An anchor's fluke has a forked root with two 3.5 mm cheeks, 8 mm apart, that straddles a fixed ear 7.2 mm thick; the piece wanted here joins them for good and lets the fluke swing 75 degrees by hand. It carries 2.1 kN from the cheeks to the ear, in salt water and sand, and nothing may stand out beyond the cheeks' outer faces, 15 mm apart. The holes are still to be drilled, to suit this piece, in stainless steel that ends 7 mm from the hinge axis, and 40,000 joints are made a year.

Fitting it must not clamp the fork onto the ear, so this is a shouldered rivet. A 6 mm body passes through the near cheek and the ear, and its shoulder bears on the inside of the far cheek. Only the thinner tail beyond is upset, so the slot stays 8 mm wide and the ear keeps its 0.8 mm of play.

In the far cheek the tail fills a 4.6 mm hole: 1.05 kN on 16.6 mm² is 63 MPa of shear. Bending decides the body. With 3.95 mm between the half loads, 1.05 kN gives 196 MPa at 6 mm, just under the 205 MPa of annealed 316, so the body can't be thinner.

Both ends are 8 mm across, countersunk at 90 degrees and flush with the cheeks. Soft 316 wire resists the salt and can be cold headed, then spun down in place.

The model, in OpenSCAD:

```openscad
// Rivet.

$fn = 96;

ROOT_W = 15;
SLOT_W = 8;
RIVET_D = 6;
TAIL_D = 4.5;
RIVET_HEAD = 8;
RIVET_PLAY = 0.1;
TAIL_HOLE = TAIL_D + RIVET_PLAY;

end = ROOT_W / 2;
head_cone = (RIVET_HEAD - RIVET_D) / 2;
tail_cone = (RIVET_HEAD - TAIL_HOLE) / 2;

module rivet() {
    rotate_extrude()
        polygon([
            [0, -end],
            [RIVET_HEAD / 2, -end],
            [TAIL_HOLE / 2, tail_cone - end],
            [TAIL_HOLE / 2, -SLOT_W / 2],
            [RIVET_D / 2, -SLOT_W / 2],
            [RIVET_D / 2, end - head_cone],
            [RIVET_HEAD / 2, end],
            [0, end],
        ]);
}

rivet();
```
